- Keeps a 6001 ball bearing (12 x 28 x 8 mm) in its housing on a belt-drive shaft.
- The bearing's outer ring lies flush with the housing's face; the inner ring turns at up to 233 rpm and must not be touched.
- A pulley hub 22 mm across turns with the shaft and begins 0.5 mm from the housing's face, so it reaches into the cap's plane.
- Housing threads: two M3 on one diagonal, at (-13, -13) and (13, 13) from the shaft's axis.
- Only light end thrust; air at 70 °C.
- 450 a year.

The hole decides this part. It must be larger than the 22 mm hub and smaller than the 28 mm bearing. At 24 mm the hub has 1 mm of air all round, and the cap still covers 2 mm of the outer ring's rim.

With so little thrust, 1.5 mm DC01 sheet is stiff enough. It is laser-cut flat and zinc-plated, with no machining.

The outline is a 34 mm square with 4 mm corners. The 3.4 mm screw holes then keep 2.3 mm of metal to the nearest edge. Two screws on a diagonal press on opposite sides of the ring, which does the job of four with half the tapping. The piece is the same from both faces, so it can't be fitted wrong side out.

CAD program (CadQuery, mm):

```python
"""Bearing cap. It bears on the outer ring only."""

import cadquery as cq

T = 1.5
CLEAR = {3: 3.4, 4: 4.5, 5: 5.5, 6: 6.6}  # clearance holes, ISO 273 medium
BEARING_CAP = 34
BEARING_CAP_HOLES = 26
BEARING_SHOULDER_D = 24

BEARING_CAP_SCREWS = [(u, u) for u in (-BEARING_CAP_HOLES / 2, BEARING_CAP_HOLES / 2)]

result = (
    cq.Workplane("XY")
    .box(BEARING_CAP, BEARING_CAP, T, centered=(True, True, False))
    .edges("|Z")
    .fillet(4)
    .faces(">Z")
    .workplane(origin=(0, 0, T))
    .hole(BEARING_SHOULDER_D)
    .pushPoints(BEARING_CAP_SCREWS)
    .hole(CLEAR[3])
)
```
